Close the top of a robot's rear housing round the foot of its arm. Datum: x from the centreline, y rearward from the frame posts' rear face, z from the top of the arm's mounting plate.

- Mounting plate: x ±228, y 2 to 202, with M4 threads at (±185, 22) and (±185, 187).
- The arm's riser stands on this plate, metal to metal: x ±125, y 6 to 202.
- Side covers reach x ±280 from y = 8 on; the rear cover's outer face is at y = 204. Their upper edges are at z = 0.
- A parts deck lies in front, its underside at z = 76. The step up to it must be closed, between walls at x ±228.
- One Ø18 cable and three thin lines pass at (−252, 157), through a rubber grommet for a 38 mm hole.
- No load but a hand. It must match the painted housing. 10 a year.

The riser must stand on bare metal, because paint or thin sheet under it would settle and loosen the arm. So this cover goes round the riser and carries nothing.

It is one piece of 2 mm 5052, laser cut, with a single bend. Two flat wings cover the left and right of the mounting plate and run out over the side covers to x ±280. The slot between them is 252 wide, 1 mm clear of the riser on each side, and open to the rear. What joins the wings is the upright wall in front, which also closes the 76 mm step up to the deck. The slot cuts through the bend, but between x ±124 the wall runs on straight down to z = 0.5. If it ended above the bend, a slit 252 wide and 6 high would open into the housing, and swarf or a spill would reach it through the 4 mm between wall and riser. Beside the bend on each side a relief, 2 mm wide, is cut up to z = 6, which leaves 70 mm of wall there as the bridge. A bead of neutral-cure silicone along the wall's foot, laid from the front before the deck goes on, closes the reliefs and the last 0.5 mm.

The wall is 454 wide, to slip between the side walls. Four M4 screws hold the wings. The Ø38 grommet hole sits in the left one, 9 mm from its edge.

The part in build123d (millimetres):

```python
"""Rear top, drawn where it sits on the robot: the brief's y = 0 is y = 128 here, and its z = 0 is z = 706."""

from build123d import *

Z = Vector(0, 0, 1)
DOWN = (Align.CENTER, Align.CENTER, Align.MAX)
CLEAR = {3: 3.4, 4: 4.5, 5: 5.5, 6: 6.6, 8: 9, 10: 11}  # ISO 273 medium
SHEET, BEND = 2, 2  # covers, and their inside bend radius


def grid(xs, ys, z=0):
    return [Pos(x, y, z) for x in xs for y in ys]


def both(value):
    return (value, -value)


MODULE_X = 280
MODULE_REAR = 332
DECK_X = 230
DECK_REAR = 130
STEP_Y = 136
REAR_TOP = 708
DECK_Z = 788
DECK_T = 6
FRAME_TOP = DECK_Z - DECK_T
REAR_TOP_SCREWS = grid(both(185), (150, 315), REAR_TOP)
ARM_CABLE_HOLE = Pos(-252, 285, REAR_TOP)
RISER = (250, 196, 30)


def patch(x0, x1, y0, y1, radius=0, plane=Plane.XY):
    with BuildSketch() as sketch:
        with Locations(((x0 + x1) / 2, (y0 + y1) / 2)):
            RectangleRounded(abs(x1 - x0), abs(y1 - y0), radius) if radius else Rectangle(abs(x1 - x0), abs(y1 - y0))
    return plane * sketch.sketch


def folded(*points):
    """The section of a bent sheet, which lies to the left of the line through the points."""
    line = [Vector(*p) for p in points]
    ways = [(b - a).normalized() for a, b in zip(line, line[1:])]
    lefts = [Z.cross(w) * SHEET for w in ways]
    other = [line[0] + lefts[0], *(p + a + b for p, a, b in zip(line[1:], lefts, lefts[1:])), line[-1] + lefts[-1]]
    with BuildSketch() as sketch:
        Polygon(*[tuple(p)[:2] for p in line + other[::-1]], align=None)
        for p, q, a, b in zip(line[1:], other[1:], ways, ways[1:]):
            for corner, radius in zip((p, q), (BEND + SHEET, BEND) if a.cross(b).Z > 0 else (BEND, BEND + SHEET)):
                fillet(sketch.vertices().sort_by_distance(corner)[0], radius)
    return sketch.sketch


def block(x0, x1, y0, y1, z0, z1, radius=0, mode=Mode.ADD):
    extrude(patch(x0, x1, y0, y1, radius, Plane.XY.offset(z0)), z1 - z0, dir=Z, mode=mode)


def drill(places, d, depth):
    with Locations(*places):
        Cylinder(d / 2, depth, align=DOWN, mode=Mode.SUBTRACT)


low, wall, notch = REAR_TOP - SHEET, DECK_X - SHEET - 1, RISER[0] / 2 + 1
with BuildPart() as cover:
    extrude(Plane.YZ * folded((DECK_REAR - SHEET, FRAME_TOP), (DECK_REAR - SHEET, low), (STEP_Y + 5, low)), wall, both=True)
    block(-MODULE_X, MODULE_X, STEP_Y, MODULE_REAR, low, REAR_TOP, 2)
    drill(REAR_TOP_SCREWS, CLEAR[4], SHEET)
    block(-notch, notch, DECK_REAR - SHEET - 1, MODULE_REAR + 1, low - 1, REAR_TOP + BEND + 2, mode=Mode.SUBTRACT)  # the riser stands on the bare arm plate
    block(SHEET - notch, notch - SHEET, DECK_REAR - SHEET, DECK_REAR, low + 0.5, REAR_TOP + BEND + 2)  # the wall runs on down between the bends, with a relief beside each; sealant closes the rest
    drill([ARM_CABLE_HOLE], 38, SHEET)

result = cover.part
```
